- Guides one side of a dovetail slide that sets a scraper blade against a roll. A loose gib between guide and slide takes up the play.
- One is used upright on the base, and one turned over on the carrier above.
- Datum: the deck, z = 0; slide centreline, x = 0; middle of the guide's length, y = 0.
- Gib: 74 mm long, its top at z 18, its back 32.8 mm from the centreline.
- Two M6 set screws press on it at z 10.5, y ±13, with 1.7 kN each. The slide's flank also drives the gib upward with 2.0 kN.
- Deck: M6 threads at x -45, y 0 and ±26; 5 mm dowels standing out at x -51, y ±20.
- Slide: 23 mm high, 23 mm to each side at its top.
- Chamber plates pass at z = 32.
- Wet; 80 a year.

Two forces settle the section: 3.4 kN outward from the gib screws and 2.0 kN upward from the gib.

The guide is a C45 block, 74 mm long and 26 mm high, milled and nickel plated. A pocket 18 mm high takes the gib. Over it runs an 8 mm lip that holds the gib down. Taken at 5 mm, the 2.0 kN bends the lip with 10 N m on 789 mm³, or about 13 N/mm². The lip ends 0.3 mm short of the slide's top edge.

Behind the pocket stands a wall 23.5 mm thick. Its outer 10 mm are drilled clear, and 13.5 mm of M6 thread remain for each gib screw. Three sunk M6 screws hold the guide down.

One dowel hole is round and the other a slot pointing at it, so any guide fits any deck. Otherwise both ends are alike, and the same piece serves turned over.

The model, in CadQuery:

```python
"""Left guide. Here its middle lies at y = -103, not at the brief's y = 0; x and z are the brief's."""

import cadquery as cq

CLEAR = {4: 4.5, 5: 5.5, 6: 6.6, 8: 9, 10: 11}  # ISO 273 medium
SINK_D = {4: 8, 5: 9, 6: 11, 8: 14.5, 10: 17.5}
SINK = {4: 4.5, 5: 5.5, 6: 6.5, 8: 8.5, 10: 11}
POINT = 0.3  # a drill's point, in diameters
SLIP = 0.02
DOWEL_D = 5
DOWEL_DEPTH = 7  # for one half of a 5 x 12 dowel
DOWEL_SLOT = 1  # of two blind dowel holes one is a slot, this much longer than wide
FRONT = -140
GUIDE_X, GUIDE_H, GUIDE_L = (23, 56.5), 26, 74
GUIDE_Y = FRONT + GUIDE_L / 2  # guides and gib are alike at both ends, so that they serve turned over on the carrier
GUIDE_SCREW_X, GUIDE_SCREW_Y = 45, [GUIDE_Y + n * 26 for n in (-1, 0, 1)]
GUIDE_DOWEL_X, GUIDE_DOWEL_Y, GUIDE_LIP = 51, [GUIDE_Y + n * 20 for n in (-1, 1)], GUIDE_X[0] + 0.3
GIB_W = 10
GIB_H = 18
GIB_SCREW_Y = [GUIDE_Y + n * 13 for n in (-1, 1)]
GIB_SCREW_Z = 10.5


def dowel_pair(places, d=DOWEL_D, depth=DOWEL_DEPTH):
    """A slot and a hole for two dowels that stand in another piece; the slot points at the hole, and takes up the error of their distance."""
    slot, hole = places
    drilled = (
        cq.Workplane("XZ", origin=(*hole, 0))
        .polyline([(0, 0), (d / 2, 0), (d / 2, depth), (0, depth + POINT * d)])
        .close()
        .revolve(360, (0, 0, 0), (0, 1, 0))
    )
    slotted = (
        cq.Workplane("XY", origin=(*slot, 0))
        .slot2D(DOWEL_SLOT + d + SLIP, d + SLIP, 90)
        .extrude(depth)
    )
    return drilled.union(slotted)


inner, outer = GUIDE_X
guide = (
    cq.Workplane("XZ", origin=(0, FRONT, 0))
    .polyline([
        (-outer, 0),
        (-outer, GUIDE_H),
        (-GUIDE_LIP, GUIDE_H),
        (-GUIDE_LIP, GIB_H),
        (-inner - GIB_W, GIB_H),
        (-inner - GIB_W, 0),
    ])
    .close()
    .extrude(-GUIDE_L)
)
guide = (
    guide.faces(">Z")
    .workplane(origin=(0, 0, 0))
    .pushPoints([(-GUIDE_SCREW_X, y) for y in GUIDE_SCREW_Y])
    .cboreHole(CLEAR[6], SINK_D[6], SINK[6])
)
guide = guide.cut(dowel_pair([(-GUIDE_DOWEL_X, y) for y in GUIDE_DOWEL_Y]))

# seen from the left, y runs backwards
guide = (
    guide.faces("<X")
    .workplane(origin=(0, 0, 0))
    .pushPoints([(-y, GIB_SCREW_Z) for y in GIB_SCREW_Y])
    .cboreHole(6, CLEAR[6], 10)
)

result = guide
```
